We need a removable cover under the oil-filled box of a cam drive, 300 a year. It closes the opening through which a fitter reaches a screw inside.

The box has a flat-bottomed bed for it, 110 mm long, 40 mm wide and 15 mm deep. The bed is open at the box's end face, which is the datum, and its two inner corners have 8 mm radii. The round opening is 22 mm across, on the centreline, 60 mm from the datum. Four M5 threads, 8.8 mm deep, stand 9 and 101 mm from the datum, 12 mm either side of the centreline.

Oil stands 85 mm above the joint, without pressure. The underside may be bolted flat to a machine frame, so nothing may stand below it. The cover's end shows in the painted box.

The cover only has to stay flat and seal, so it is milled from C45 flat bar and painted with the box. It is 14.85 mm thick, to lie just inside the box's underside, and 109.8 × 39.6 mm, which leaves 0.2 mm at each side and at the inner end. The inner corners repeat the bed's 8 mm radii.

A 15 mm cover would have no allowance: with ±0.2 mm on both cover and bed, it could stand 0.4 mm below the box. So the thickness is held to 14.8 to 14.9 mm, and the box's designer is asked to hold the bed's depth to 15.0 to 15.1 mm. The cover then lies 0.1 to 0.3 mm inside the underside.

A face O-ring seals round the opening alone, so the long edges and the screws stay outside the oil. Its groove runs from 25.4 to 30.6 mm diameter, which leaves a 1.7 mm land outside the 22 mm hole. At 1.6 mm deep it squeezes a 2 mm cord by 20%.

The screw heads sit in 6.35 mm counterbores. A 5 mm head ends 1.5 mm inside the box's underside, and an M5 × 16 screw still has 7.5 mm of thread in the box. The visible lower end edge has a 1.5 mm chamfer.

CAD program (CadQuery, mm):

```python
"""Bottom cover. x runs from the box's end face, z up from the box's underside; the centreline is at y = 66."""

import cadquery as cq

EDGE = 1.5
OUT_X = 60
OUT_Y = 66
ROOM_X0 = 18
HATCH_W, HATCH_H = 40, 15
HATCH_L = 110
HATCH_R = 8
HATCH_PLAY = 0.2
HATCH_INSET = 0.15  # from the box's underside to the cover's; the cover is made 14.8 to 14.9 thick, for a bed 15.0 to 15.1 deep
HATCH_SCREWS = [(x, OUT_Y + dy) for x in (ROOM_X0 / 2, HATCH_L - ROOM_X0 / 2) for dy in (-12, 12)]
HATCH_RING, CORD, GLAND_W, GLAND_DEPTH = 26, 2, 2.6, 1.6  # O-ring bore, cord and groove
M5_CLEAR, M5_SINK = 5.5, 10
HATCH_SINK_DEPTH = 6.5  # from the box's underside
DOWN = cq.Plane(origin=(0, 0, 0), xDir=(1, 0, 0), normal=(0, 0, -1))  # local y is -y

hatch = (
    cq.Workplane("XY", origin=(0, OUT_Y, HATCH_INSET))
    .box(HATCH_L - HATCH_PLAY, HATCH_W - 2 * HATCH_PLAY, HATCH_H - HATCH_INSET, centered=(False, True, False))
    .edges("|Z and >X")
    .fillet(HATCH_R)
    .edges("<X and <Z")
    .chamfer(EDGE)
)
hatch = (
    hatch.copyWorkplane(cq.Workplane(DOWN))
    .pushPoints([(x, -y) for x, y in HATCH_SCREWS])
    .cboreHole(M5_CLEAR, M5_SINK, HATCH_SINK_DEPTH)
)
hatch = (
    hatch.copyWorkplane(cq.Workplane("XY", origin=(OUT_X, OUT_Y, HATCH_H)))
    .circle((HATCH_RING + CORD + GLAND_W) / 2)
    .circle((HATCH_RING + CORD - GLAND_W) / 2)
    .cutBlind(-GLAND_DEPTH)
)

result = hatch
```
